- End plate of a scrubbing deck, on the side where its two mop rollers are taken out.
- Datum: floor level with the deck lowered, midway between the rollers; x rearward, z up.
- Rollers: 60 mm across, axes at x = ±32.5, z = 30. Each runs in a removable door with a 55.6 mm round spigot, 2.8 deep, and two 3.4 mm holes, 12 to each side of the axis and 33 above it.
- To change a roller, the deck is lifted 22 mm. The roller drops to the floor, rolls toward the middle and is drawn out sideways.
- Hood behind the plate: x = ±69.5, top at z = 68, screw ports for 4.2 mm screws at (±63, 60.5).
- Scraper bars with M3 threads at (±58.5, 50). An M6 thread for the doors' clamping knob at (0, 57.5).
- Each roller end bears about 14 N. Always wet, with detergent. 2,000 a year.

The plate locates two doors and must open wide enough for a whole roller. It stays wet and has a flat, intricate outline, so it is laser-cut from 3 mm stainless 304.

Each door has a 56 mm round seat, which leaves 0.2 mm about its spigot. Both seats run out through the lower edge, and a window joins them up to z = 42. With the deck lifted, that edge stands 42 + 22 = 64 above the floor, so a 60 mm roller passes under it with 4 to spare. The opening is 121 wide between the outer legs.

Above the seats a strip at least 10 mm high remains. The strip and the corners beside the seats carry all fixings: clearance holes for hood, scrapers and knob, and four 3 mm holes for spring pins that position the doors. The pin holes are drilled, since a press fit needs a truer bore than a laser cut. At 14 N a bearing, 3 mm of steel is ample. The lower edge stays 8 mm off the floor.

The part in CadQuery (millimetres):

```python
"""Mop idle cheek. x counts from the machine's front, so the brief's datum lies at x = 437.5; z counts from the floor. The plate's outer face looks toward -y, at y = -154."""

import cadquery as cq

M3 = 3.4
M4 = 4.5
M6 = 6.6
PLATE = 3
CHEEK_Y = 154
NOTCH_D = 56
DOOR_SCREWS = [(-12, 33), (12, 33)]
MOP_X, MOP_R, MOP_HOOD_X, MOP_HOOD_Z = (405, 470), 30, (368, 507), (64, 68)
MOP_MID = sum(MOP_X) / 2
MOPS = [(x, MOP_R) for x in MOP_X]
MOP_PORTS, SCRAPERS = [(374.5, 60.5, -45), (500.5, 60.5, 225)], [(379, 50), (496, 50)]
DRIP_FOOT = 42
KNOB_Z = 57.5

front, back = MOP_HOOD_X
bottom, top = 8, MOP_HOOD_Z[1]
notch_foot = -20

result = (
    cq.Workplane("XZ", origin=(0, PLATE - CHEEK_Y, 0))
    .moveTo((front + back) / 2, (bottom + top) / 2)
    .rect(back - front, top - bottom)
    .extrude(PLATE)
    .edges("|Y")
    .fillet(4)
    # roller seats
    .pushPoints([(x, (MOP_R + notch_foot) / 2) for x in MOP_X])
    .slot2D(MOP_R - notch_foot + NOTCH_D, NOTCH_D, 90)
    .cutBlind(PLATE)
    .pushPoints([(x + u, z + v) for x, z in MOPS for u, v in DOOR_SCREWS])
    .circle(3 / 2)
    .cutBlind(PLATE)
    .pushPoints([port[:2] for port in MOP_PORTS])
    .circle(M4 / 2)
    .cutBlind(PLATE)
    .pushPoints(SCRAPERS)
    .circle(M3 / 2)
    .cutBlind(PLATE)
    # one window for both rollers: with the deck lifted each drops to the floor, rolls to the middle and is drawn out sideways
    .pushPoints([(MOP_MID, DRIP_FOOT / 2)])
    .rect(MOP_X[1] - MOP_X[0], DRIP_FOOT)
    .cutBlind(PLATE)
    .pushPoints([(MOP_MID, KNOB_Z)])
    .circle(M6 / 2)
    .cutBlind(PLATE)
)
```
